- Makes a dry room for circuit board and power supply inside the right wall of a machine's base, and carries both.
- Datum: x inward from that wall's inner face, y from the front upright, z from the floor. The rear upright is at y = 462.
- Board: four M3 posts at y = 23 and 159, z = 22.5 and 122.5.
- Supply, 31 mm thick: two M3 screws at y = 384, z = 22.5 and y = 172, z = 72.5.
- Both are changed through an opening in the wall, y = 14 to 390, z = 13.5 to 131.5.
- Above hangs a round sheet of 491 mm radius, about an axis at x = 373.5, z = 513.5.
- Paint may drip from above and run over the floor.
- 300 a year.

The uprights already close the ends, but for their cable holes and two gaps beside the base's wall: a notch at the floor, about 25 mm wide and 12 mm high, and a triangle under the roof, about 39 mm wide and 20 mm high. What runs down an upright there stays at least 18 mm from board and supply. So wall and roof can be one folded sheet, 456 mm long, with 3 mm free at each end. It is 1.5 mm aluminium 5052, cut by laser and folded on the brake.

The wall stands 50 mm in from the base's side, which leaves 19 mm in front of the supply. From its top the roof climbs about 20° to a lip on the base's wall. Drips therefore run inward, away from the wall joint, and the upper corner clears the round sheet above by 6 mm.

Board and supply hang on the inner wall, facing the opening, on pressed-in posts and clinch nuts: a fitter needs no hand behind the sheet. Their lower edges are then about 16 mm above a wet floor. Three rivets hold the lip, and three a 370 mm long foot. Beside the foot the wall ends 5 mm above the floor, so a puddle can pass beneath; the height of the parts is what protects them.

The model, in OpenSCAD:

```openscad
/*
Electrics cover. Wall and roof of a room behind the opening in the base's wall, between the uprights; board and supply hang on the cover's wall, clear of the floor.

Here x points outward, and the inner face of the base's wall is at x = 373.5, the front upright at y = 54 and the floor at z = -513.5.
*/

$fn = 96;
eps = 0.01;

BOTH = [-1, 1];

SHEET = 1.5;
PLATE = 2;
RIVET_HOLE = 4.1;
M3_CLINCH = 4.2;  // self-clinching nut: shank
AXIS_H = 555;
BASE_W = 750;
BASE_D = 590;
FOOT_H = 40;
UNDER = FOOT_H - AXIS_H;  // the base's underside
FLOOR = UNDER + SHEET;
SIDE_X = BASE_W / 2;
MID_Y = BASE_D / 2;
BOX_X = 322;  // the wall's far face
BOX_YS = [57, 513];
BOX_EAVE = -378;
BOX_TOP = -360;
BOX_FOOT = [24, 70, 440];  // the foot's width and ends
BOARD_AT = [145, -441];
BOARD_HOLES = [136, 100];
SUPPLY_AT = [332, -466];
SUPPLY_SIZE = [220, 62, 31];
BOARD_POSTS = [for (s = BOTH, e = BOTH)
    [BOX_X, BOARD_AT[0] + s * BOARD_HOLES[0] / 2, BOARD_AT[1] + e * BOARD_HOLES[1] / 2]];
SUPPLY_SCREWS = [for (s = BOTH)
    [BOX_X + SHEET + PLATE, SUPPLY_AT[0] + s * (SUPPLY_SIZE[0] / 2 - 4), SUPPLY_AT[1] - s * 25]];
BOX_FOOT_RIVETS = [for (y = [100, 255, 410]) [BOX_X + 15, y, UNDER]];
BOX_LIP_RIVETS = [for (y = [110, MID_Y, 480]) [SIDE_X, y, BOX_TOP + 11]];

// Rotations that turn a fastener's head outward or down
OUTWARD = [0, 90, 0];
DOWNWARD = [180, 0, 0];

function heading(a, b) = atan2(b[1] - a[1], b[0] - a[0]);
function left(angle) = [-sin(angle), cos(angle)];

// The arc at a bend from heading a to heading b, on the face that lies off to the left of the path.
// The bend's inner radius is t and its outer radius 2 * t.
function bend(p, a, b, t, off) =
    let (
        turn = atan2(sin(b - a), cos(b - a)),
        d = turn > 0 ? 2 * t : -t,
        centre = p + (left(a) + left(b)) * d / (1 + left(a) * left(b)),
        steps = ceil(abs(turn) * $fn / 360)
    )
    [for (i = [0 : steps]) centre + (off - d) * left(a + turn * i / steps)];

// One face of a folded sheet, off to the left of the points.
function face(points, t, off) =
    let (
        n = len(points),
        ways = [for (k = [0 : n - 2]) heading(points[k], points[k + 1])]
    )
    concat(
        [points[0] + off * left(ways[0])],
        [for (k = [1 : n - 2]) each bend(points[k], ways[k - 1], ways[k], t, off)],
        [points[n - 1] + off * left(ways[n - 2])]
    );

// The section of a folded sheet: one face follows the points, and the metal lies to their left.
module folded(points, t) {
    other = face(points, t, t);
    polygon(concat(face(points, t, 0), [for (k = [len(other) - 1 : -1 : 0]) other[k]]));
}

// Extrudes a section in x and z from y = start to y = end.
module along_y(start, end) {
    translate([0, end, 0])
        rotate([90, 0, 0])
            linear_extrude(end - start)
                children();
}

// Drills under each fastener's head.
module holes(places, out, d, depth = 8, above = 1) {
    for (p = places)
        translate(p)
            rotate(out)
                translate([0, 0, -depth])
                    cylinder(d = d, h = depth + above);
}

inside = SIDE_X - SHEET;
foot = BOX_FOOT[0];
start = BOX_FOOT[1];
end = BOX_FOOT[2];

difference() {
    union() {
        along_y(BOX_YS[0], BOX_YS[1])
            folded([
                [inside - SHEET, BOX_TOP + 19],
                [inside - SHEET, BOX_TOP],
                [BOX_X, BOX_EAVE],
                [BOX_X, FLOOR + 5]
            ], SHEET);
        along_y(start, end)
            folded([
                [BOX_X, FLOOR + 8],
                [BOX_X, FLOOR],
                [BOX_X + foot, FLOOR]
            ], SHEET);
    }
    holes(BOX_FOOT_RIVETS, DOWNWARD, RIVET_HOLE);
    holes(BOX_LIP_RIVETS, OUTWARD, RIVET_HOLE);
    holes(BOARD_POSTS, OUTWARD, M3_CLINCH, above = 3);
    holes(SUPPLY_SCREWS, OUTWARD, M3_CLINCH);
}
```
